Flames of an 8 kW propane wok burner stand on this plate. It closes a cast iron drum whose flat rim runs from 55 to 64 mm radius, and four M3 screws hold it at 59.5 mm radius, 90 degrees apart. Gas and air come up inside the 55 mm. The flame must not strike back at low setting, and the ports should carry no more than 10 W per mm². A spark jumps 46 mm from the centre, about 5 mm above the plate and some 20 degrees from the line of a screw; it must find gas there. The plate reaches 400 °C while the iron stays near 250 °C. Spills and rain fall on it. The volume is 4,000 a year, with little money for tools.

Small ports stop the flame from running back, so I choose 2 mm and get the area by number. Nine clusters of 37 make 333 ports and 1,046 mm², or 7.6 W per mm² at 8 kW.

One cluster is in the middle and eight sit on a 42.5 mm radius, turned 22.5 degrees from the screws. That leaves room for the screw heads, puts a cluster under the spark, and keeps the last ports just inside the 55 mm opening. Each cluster is a boss raised by 1 mm.

The plate is 1.5 mm stainless 430. Ferritic steel grows like iron: from the temperature difference it gains about 0.1 mm at each screw, where 304 would gain about 0.25 mm. The 4 mm holes let it slide by 0.5 mm. A turret punch makes ports and bosses with standard tools. Ports and the webs between them, 1.8 mm at least, are both wider than the sheet is thick. Tumbling takes off the burrs.

The model, in CadQuery:

```python
"""Port plate."""

import math

import cadquery as cq

PLATE_T, PLATE_R, PLATE_SCREW_R = 1.5, 64, 59.5
PLATE_HOLE = 4  # the ferritic plate outgrows the iron by 0.1 at each screw, and slides there
CLUSTER_R, CLUSTER_D, CLUSTER_H, CLUSTER_TURN = 42.5, 28, 1, 22.5
PORT_D, PORT_PITCH = 2, 3.8


def ring_points(radius, count, start=0):
    angles = [math.radians(start + 360 * i / count) for i in range(count)]
    return [(radius * math.cos(a), radius * math.sin(a)) for a in angles]


CLUSTERS = [(0, 0), *ring_points(CLUSTER_R, 8, CLUSTER_TURN)]
PORTS = [(0, 0), *(point for ring in (1, 2, 3) for point in ring_points(ring * PORT_PITCH, 6 * ring))]


def turned(*profile):
    return cq.Workplane("XZ").polyline(profile).close().revolve(360, (0, 0, 0), (0, 1, 0))


def emboss(top, height, thickness):
    """The outer and inner cones of a round boss pressed up from a sheet whose top is z = 0."""
    outer = turned((0, 0), (top / 2 + height, 0), (top / 2, height), (0, height))
    return outer, outer.translate((0, 0, -thickness))


dome, hollow = emboss(CLUSTER_D, CLUSTER_H, PLATE_T)
plate = cq.Workplane("XY").circle(PLATE_R).extrude(-PLATE_T)
for x, y in CLUSTERS:
    plate = plate.union(dome.translate((x, y, 0))).cut(hollow.translate((x, y, 0)))

holes = (
    cq.Workplane("XY", origin=(0, 0, -2 * PLATE_T))
    .pushPoints([(cx + px, cy + py) for cx, cy in CLUSTERS for px, py in PORTS])
    .circle(PORT_D / 2)
    .extrude(4 * PLATE_T)
)
screw_holes = (
    cq.Workplane("XY", origin=(0, 0, -2 * PLATE_T))
    .polarArray(PLATE_SCREW_R, 0, 360, 4)
    .circle(PLATE_HOLE / 2)
    .extrude(4 * PLATE_T)
)

result = plate.cut(holes).cut(screw_holes)
```
